At the upper end of a gauge's plunger, a user needs something to grip with two fingers to lift the tip off the work. The plunger is a 4.5 mm rod whose end face has an M2.5 x 0.45 hole, tapped 6 mm deep. A rubber ring of 1.78 mm cord lies round the rod just below that face, and this part must land on it when the plunger drops, covering at least the cord's centre circle, 6.25 mm across. A rough pull may reach 100 N. Hands are often oily, and the yearly need is 20,000.

I turn it from fluted bar of free-cutting brass C360 and nickel plate it against oily fingers. Buying the bar with its flutes saves a knurling step.

The head is 7 mm across, with 24 flutes 0.25 mm deep. Even at the bottom of the flutes it measures 6.5 mm, so its flat underside still covers the 6.25 mm circle of the rubber ring. It is 3.6 mm high, with a low cone of 0.9 mm on top.

The M2.5 stud is 4.5 mm long and stops 1.5 mm short of the end of the tapped depth, so the head seats first. A relief under the head lets the thread run out. It is 1.87 mm across and the weakest section: 100 N gives 100 / 2.75 = 36 MPa, which brass carries easily.

The part in FreeCAD (millimetres):

```python
"""Top cap."""

import FreeCAD as App
import Part
from FreeCAD import Vector
from math import cos, radians, sin

PITCH = {1.6: 0.35, 2: 0.4, 2.5: 0.45, 3: 0.5}  # ISO coarse threads
FLUTE_DEEP = 0.25
POINT_L = 7.5
TIP_THREAD = 2.5
TIP_THREAD_L = 4.5
CAP_D, CAP_H, CAP_CONE, CAP_FLUTES = 7, 3.6, 0.9, 24


def polar(radius, angle):
    return radius * cos(radians(angle)), radius * sin(radians(angle))


def half_section(outline):
    points = [Vector(d / 2, 0, z) for d, z in outline]
    return Part.Face(Part.makePolygon(points + points[:1]))


def stud(d, length):
    """Outline of a thread that hangs from a shoulder at z = 0, from its tip up to its relief."""
    p = PITCH[d]
    return [(d - 1.4 * p, -length), (d, -length + 0.7 * p), (d, -2.5 * p), (d - 1.4 * p, -2.5 * p), (d - 1.4 * p, 0)]


def flute_corners(d, count):
    """The corners of a straight knurl's section."""
    return [polar(d / 2 - FLUTE_DEEP * (k % 2), 180 * k / count) for k in range(2 * count)]


def flutes(d, count, z):
    points = [Vector(x, y, z) for x, y in flute_corners(d, count)]
    return Part.Face(Part.makePolygon(points + points[:1]))


CAP_OUT = [(CAP_D, 0), (CAP_D, CAP_H), (0, CAP_H + CAP_CONE)]

section = half_section([(0, -TIP_THREAD_L), *stud(TIP_THREAD, TIP_THREAD_L), *CAP_OUT])
turned = section.revolve(Vector(0, 0, 0), Vector(0, 0, 1), 360)
knurl = flutes(CAP_D, CAP_FLUTES, -2 * POINT_L).extrude(Vector(0, 0, 4 * POINT_L))
cap = turned.common(knurl)

result = cap
Part.show(result)
```
